Four laser sensors keep a lobby robot from driving down stairs. Each needs a holder on the robot's steel floor plate.

- Sensor: M12 × 1 body with a 16 mm flange in front and a nut of 17 mm across flats behind.
- The centre of the flange's seat is 87 mm above the plate's top.
- The beam leaves forward, 22° below level. Seen from above it also points 15° outward, to the left on two corners and to the right on the others.
- The shell's inner wall stands at least 12 mm ahead of the seat's centre.
- The plate lies 133 mm above the floor. An error of 1° moves the spot on the floor by about 29 mm, so the aim must last without adjustment.
- Plugging in the lead can push with 20 N at the seat.

Annual quantity: 240.

The dip of 22° has to be built in, but the 15° turn need not be. If the holder is symmetrical, its place on the plate sets the turn, and one piece serves all four corners.

It is a 26 mm wide strip of 2 mm S235, laser cut and bent twice. An 18 mm foot points away from the shell wall, where there is room for the electrodes that spot weld it. The upright rises 68 mm, then the top leans forward by 22° to form the seat. A 12.5 mm hole takes the sensor, and the seat reaches 20 mm below and 13 mm above it, enough for flange and nut.

Turned by 15°, the foremost corner comes 8 mm ahead of the seat's centre, inside the 12 allowed.

A 20 N push at 87 mm gives 1.74 N m on 26 × 2²/6 = 17 mm³, about 100 MPa. The steel springs back, so the aim stays.

CAD program (CadQuery, mm):

```python
"""Cliff bracket. It stands on z = 0, and its seat leans toward -y."""

import math
import cadquery as cq

FLOOR_Z, FLOOR_T = 130, 3
FLOOR_TOP = FLOOR_Z + FLOOR_T
CLIFF_Z = 220
CLIFF_DIP = 22
CLIFF_D = 12
CLIFF_BRACKET_W, CLIFF_BRACKET_T, CLIFF_BRACKET_FOOT, CLIFF_BRACKET_SEAT = 26, 2, 18, (20, 13)  # its seat reaches so far below and above the sensor
SIDES = (-1, 1)


def cos(degrees):
    return math.cos(math.radians(degrees))


def sin(degrees):
    return math.sin(math.radians(degrees))


def corner(point):
    """The edge across the sheet at a (y, z) corner of its profile."""
    return cq.selectors.NearestToPointSelector((0, *point))


CLIFF_SEAT = cq.Plane(origin=(0, 0, CLIFF_Z - FLOOR_TOP), xDir=(1, 0, 0), normal=(0, cos(CLIFF_DIP), sin(CLIFF_DIP)))  # on a bracket; the beam leaves along its -z

knee, tip = [
    (-sin(CLIFF_DIP) * s * reach, CLIFF_SEAT.origin.z + cos(CLIFF_DIP) * s * reach)
    for s, reach in zip(SIDES, CLIFF_BRACKET_SEAT)
]
points = [(knee[0] + CLIFF_BRACKET_FOOT, 0), (knee[0], 0), knee, tip]
others = [
    (knee[0] + CLIFF_BRACKET_FOOT, CLIFF_BRACKET_T),
    (knee[0] + CLIFF_BRACKET_T, CLIFF_BRACKET_T),
    (knee[0] + CLIFF_BRACKET_T, knee[1] + CLIFF_BRACKET_T * math.tan(math.radians(CLIFF_DIP / 2))),
    (tip[0] + CLIFF_BRACKET_T * cos(CLIFF_DIP), tip[1] + CLIFF_BRACKET_T * sin(CLIFF_DIP)),
]

bracket = (
    cq.Workplane("YZ")
    .polyline(others + points[::-1])
    .close()
    .extrude(CLIFF_BRACKET_W / 2, both=True)
    .edges(corner(points[1]) + corner(others[2]))
    .fillet(2 * CLIFF_BRACKET_T)
    .edges(corner(others[1]) + corner(points[2]))
    .fillet(CLIFF_BRACKET_T)
)
bracket = bracket.cut(cq.Workplane(CLIFF_SEAT).circle((CLIFF_D + 0.5) / 2).extrude(CLIFF_BRACKET_T))

result = bracket
```
